Loose loops of cable must not fall off a reel that lies flat on a boat's camera winch, so a guard has to run round its sides and back; 150 are needed a year. It is held by two crosswise M4 screws through flat posts whose outer faces are 168 mm apart, and from the line of those screws the reel's upright axis lies 82.5 mm aft, while the slot that holds the cable runs from 5 to 12 mm below. The reel is 175 mm across and turns at 24 rpm without touching the guard, the cable leaves it forward between the posts, and the guard sees lake water and knocks.

The guard only has to close the way out for big loops, so a single bent strip will do: aluminium 5052, 15 x 2 mm, which bends cold and does not rust.

The large bend has an inner radius of 90 mm round the reel's axis and so, while the strip is level, stands 2.5 mm off the flanges. The posts are closer together than the bend is wide, so each leg starts straight along its post, turns out through a knee of 20 mm radius at the strip's middle and runs back at 5 degrees to meet the bend. The front stays open for the cable.

The slot lies lower than the screws. The strip is therefore set to slope down 2.5 degrees, which brings its middle 7.6 mm below them at the back, opposite the slot. The slope also leans its lower edge inward, which leaves 2.0 mm to the lower flange there; the reel still turns free.

Both 4.5 mm holes are drilled after bending, in one line, because a bend in strip never lands exactly.

The model, in CadQuery:

```python
"""Hoop. The cable keeper, about the line of its two screws."""

import math
import cadquery as cq

CLEAR_M4 = 4.5
FRAME_X = (-250, -76)
FRAME_HALF = 86
STRIP_T = 2
STRIP_W = 15
HOOP_R = 91
HOOP_KNEE_R = 20
HOOP_END = 18
REEL_X = -160


def hoop_splay():
    """How far the hoop's legs splay from its ends to the big bend."""
    along, across = REEL_X - FRAME_X[0] - HOOP_END, FRAME_HALF - STRIP_T / 2 + HOOP_KNEE_R
    reach = HOOP_R + HOOP_KNEE_R
    straight = math.sqrt(along ** 2 + across ** 2 - reach ** 2)
    return math.atan2(reach, straight) - math.atan2(across, along)


def outline(out):
    """The hoop's line, moved outwards from the middle of the strip and closed across its ends."""
    splay = hoop_splay()
    start = -STRIP_W / 2
    end = start + HOOP_END
    bend = start + REEL_X - FRAME_X[0]
    half = FRAME_HALF - STRIP_T / 2
    knee_r, bend_r = HOOP_KNEE_R - out, HOOP_R + out
    knee_x = end + knee_r * math.sin(splay)
    knee_y = half + HOOP_KNEE_R - knee_r * math.cos(splay)
    leg_x, leg_y = bend - bend_r * math.sin(splay), bend_r * math.cos(splay)
    return (
        cq.Workplane("XY")
        .moveTo(start, -half - out)
        .lineTo(end, -half - out)
        .tangentArcPoint((knee_x, -knee_y), relative=False)
        .lineTo(leg_x, -leg_y)
        .threePointArc((bend + bend_r, 0), (leg_x, leg_y))
        .lineTo(knee_x, knee_y)
        .tangentArcPoint((end, half + out), relative=False)
        .lineTo(start, half + out)
        .close()
    )


hoop = (
    outline(STRIP_T / 2)
    .extrude(STRIP_W / 2, both=True)
    .cut(outline(-STRIP_T / 2).extrude(STRIP_W, both=True))
)
screws = cq.Workplane("XZ").circle(CLEAR_M4 / 2).extrude(FRAME_HALF + 1, both=True)

result = hoop.cut(screws)
```
